This cap brings air into a bellows on the back of a therapy glove and anchors the bellows' end. Datum is the cloth under the cap's middle, x towards the fingertip; the air line runs at z = 12.5 mm. From +x comes a bellows neck, 9 mm across and 6.5 mm long, with its shoulder at x = 4. From -x comes a soft PVC tube, 5 × 3 mm. Both are cemented.

The cap stands on a PA6 plate 1.2 mm thick. Two sprung posts, 4.8 mm long in x, 1.1 mm thick and up to z = 7.8, have outer faces 10.3 mm apart, with catches that project 0.7 mm at z = 6.2. Beside them, openings 5.7 mm long reach out to 14.5 mm across. Walls up to z = 6, the front one hollowed under the bellows to z = 2.8 in its middle, leave a space 8.15 mm long and 15.2 mm wide. Air at +1 and -0.6 bar pushes the cap with 18 N and pulls it with 12 N along x. Yearly need: 100,000.

Two air joints, a snap and a thrust anchor in one small piece point to injection moulding. ABS takes cement and makes a stiff arch.

The bellows neck is held by its moulded outside, because a blown bore is not accurate. Its socket is 6.8 mm deep, so the shoulder seats before the neck touches the floor. The tube's seat narrows from 4.95 to 4.75 mm and grips the 5 mm tube while the cement sets.

Thrust and hold-down are kept apart. Two tenons, 5.6 mm long, stand in the plate's openings and keep the legs from sliding. The 18 N act 6.5 mm above the walls, so they also tip the cap back: the rear wall bears about 40 N at its top edge, and the tenons hold the feet of the legs against 22 N, at about 1.2 MPa of shear. Grooves in the legs overlap the catches by 0.65 mm. Their ledges slope by 0.2 mm over 0.7, so an upward pull draws the catch in.

The outside drafts away both ways from the middle of the tenons, where the mould parts. The arch is 8 mm long and 15 mm wide over its ribs; the spigot for the tube adds 7 mm.

The part in CadQuery (millimetres):

```python
"""Inlet cap."""

import math
import cadquery as cq

AXIS_H = 12.5  # the bellows' axis over the cloth: the lever of the drive
DRAFT = 0.7
INLET_NECK_D = 9
CAP_CHAMFER = 1.5
CAP_END = 1.2
INLET_L, INLET_W = 8, 15
INLET_GAP, SOCKET_WALL, INLET_SEAT_L = 10.4, 1.1, 7
RIB_D, RIB_H, RIB_STEP, ARCH_RIBS, LEG_RIBS = 1.6, 0.5, 2.2, 13, 4
SPIGOT_D, SPIGOT_L, NOSE_D, NOSE_L = 7.4, 5, 6.9, 2
LEAD_IN = 0.3
FOOT_T = 1.2
TENON_L, TENON_Z, PLAY = 5.6, 0.2, 0.05
POST_H = 7.8
CATCH_Z = 6.2
CATCH = 0.7
CATCH_HOOK, CATCH_ROOM = 0.2, 0.25  # catch and ledge are hooked, so that a pull draws them together; the room past the catch lets it swing home
TUBE_BORE = 3
TUBE_SEAT_D, TUBE_SEAT_MOUTH, TUBE_SEAT_L = 4.75, 4.95, 9


def lean(length, draft=DRAFT):
    return abs(length) * math.tan(math.radians(draft))


def turned(outline, height=AXIS_H):
    """A round body about the air line; outline as (x, radius)."""
    return (
        cq.Workplane("XY", origin=(0, 0, height))
        .polyline([(outline[0][0], 0), *outline, (outline[-1][0], 0)])
        .close()
        .revolve(360, (0, 0, 0), (1, 0, 0))
    )


def tube_seat(mouth, length=TUBE_SEAT_L):
    """Outline of the seat of a tube, from its mouth to its floor."""
    return [(mouth, TUBE_SEAT_MOUTH / 2 + LEAD_IN / 2), (mouth + 2 * LEAD_IN, TUBE_SEAT_MOUTH / 2), (mouth + length, TUBE_SEAT_D / 2)]


def arch(width, length, edge=0):
    """The ribbed arch with its tenons, drawn from the cap's middle over length (negative: toward the wrist); edge chamfers its far end."""
    way, radius = math.copysign(1, length), width / 2 - RIB_H
    inset = radius + RIB_H - RIB_D / 2
    ribs = [(inset * math.cos(a), AXIS_H + inset * math.sin(a)) for a in (math.pi * k / (ARCH_RIBS - 1) for k in range(ARCH_RIBS))]
    ribs += [(side * inset, AXIS_H - RIB_STEP * (k + 1)) for side in (-1, 1) for k in range(LEG_RIBS)]
    sections = []
    for x, less in [(0, 0), (length - way * edge, lean(length))] + [(length, edge)] * bool(edge):
        r, sole = radius - less, FOOT_T + lean(x)
        sections.append(
            cq.Workplane("YZ", origin=(x, 0, 0))
            .polyline([(r, AXIS_H), (r, sole), (-r, sole), (-r, AXIS_H)])
            .threePointArc((0, AXIS_H + r), (r, AXIS_H))
            .close()
            .val()
        )
    body = cq.Workplane(obj=cq.Solid.makeLoft(sections, True))
    middle = cq.Plane(origin=(0, 0, 0), xDir=(0, way, 0), normal=(way, 0, 0))
    tenons = (
        cq.Workplane(middle)
        .center(0, TENON_Z + FOOT_T / 2)
        .rect(2 * (radius - 2 * PLAY), FOOT_T)
        .extrude(TENON_L / 2, taper=DRAFT)
    )
    body = body.union(tenons)
    rib = cq.Solid.makeCone(RIB_D / 2, RIB_D / 2 - lean(length), abs(length) - edge - 0.1 * bool(edge))
    return body.union(cq.Workplane(middle).pushPoints(ribs).eachpoint(lambda loc: rib.moved(loc), True))


def hollow(gap, start, end, socket_d=0):
    """The room between the legs, with the grooves that the posts catch in, up to the arch or to the wall of a socket. It widens from x = start to end."""
    sections = []
    for x in (start, end):
        more = math.copysign(lean(x), x * (end - start))
        y, ledge, top = gap / 2 + more, CATCH_Z - CATCH_ROOM - more, POST_H + more
        side = [(y + 2 * LEAD_IN, 0), (y, 3 * LEAD_IN), (y, ledge + CATCH_HOOK), (y + CATCH, ledge), (y + CATCH, top - CATCH), (y, top)]
        crown = AXIS_H + y
        if socket_d:
            r, crown = socket_d / 2 + SOCKET_WALL - more, AXIS_H - socket_d / 2 - SOCKET_WALL + more
            side += [(y, top + LEAD_IN), (math.sqrt(r**2 - (AXIS_H - top - LEAD_IN) ** 2), top + LEAD_IN)]
        else:
            side += [(y, AXIS_H)]
        sections.append(
            cq.Workplane("YZ", origin=(x, 0, 0))
            .polyline([(-u, z) for u, z in side[::-1]] + side)
            .threePointArc((0, crown), (-side[-1][0], side[-1][1]))
            .close()
            .val()
        )
    return cq.Workplane(obj=cq.Solid.makeLoft(sections, True))


INLET_MOUTH = -INLET_L / 2 - SPIGOT_L - NOSE_L


def inlet_cap_rooms():
    """The room for the posts, and the socket that takes the inlet neck by its moulded outside."""
    floor, mouth, r = CAP_END - INLET_L / 2, INLET_L / 2, INLET_NECK_D / 2
    socket = [(floor, r), (mouth - LEAD_IN, r + lean(mouth - floor)), (mouth, r + LEAD_IN)]
    return [hollow(INLET_GAP, floor, mouth, INLET_NECK_D), turned(socket)]


def inlet_air_way():
    floor = INLET_MOUTH + INLET_SEAT_L
    return turned(tube_seat(INLET_MOUTH, INLET_SEAT_L) + [(floor, TUBE_BORE / 2), (CAP_END - INLET_L / 2, TUBE_BORE / 2 - lean(CAP_END))])


half, step = INLET_L / 2, INLET_MOUTH + NOSE_L
cap = arch(INLET_W, half).union(arch(INLET_W, -half, CAP_CHAMFER / 3))
cap = cap.union(turned([(-half, SPIGOT_D / 2 + lean(SPIGOT_L)), (step, SPIGOT_D / 2), (step, NOSE_D / 2 + lean(NOSE_L)), (INLET_MOUTH, NOSE_D / 2)]))
for room in [*inlet_cap_rooms(), inlet_air_way()]:
    cap = cap.cut(room)

result = cap
```
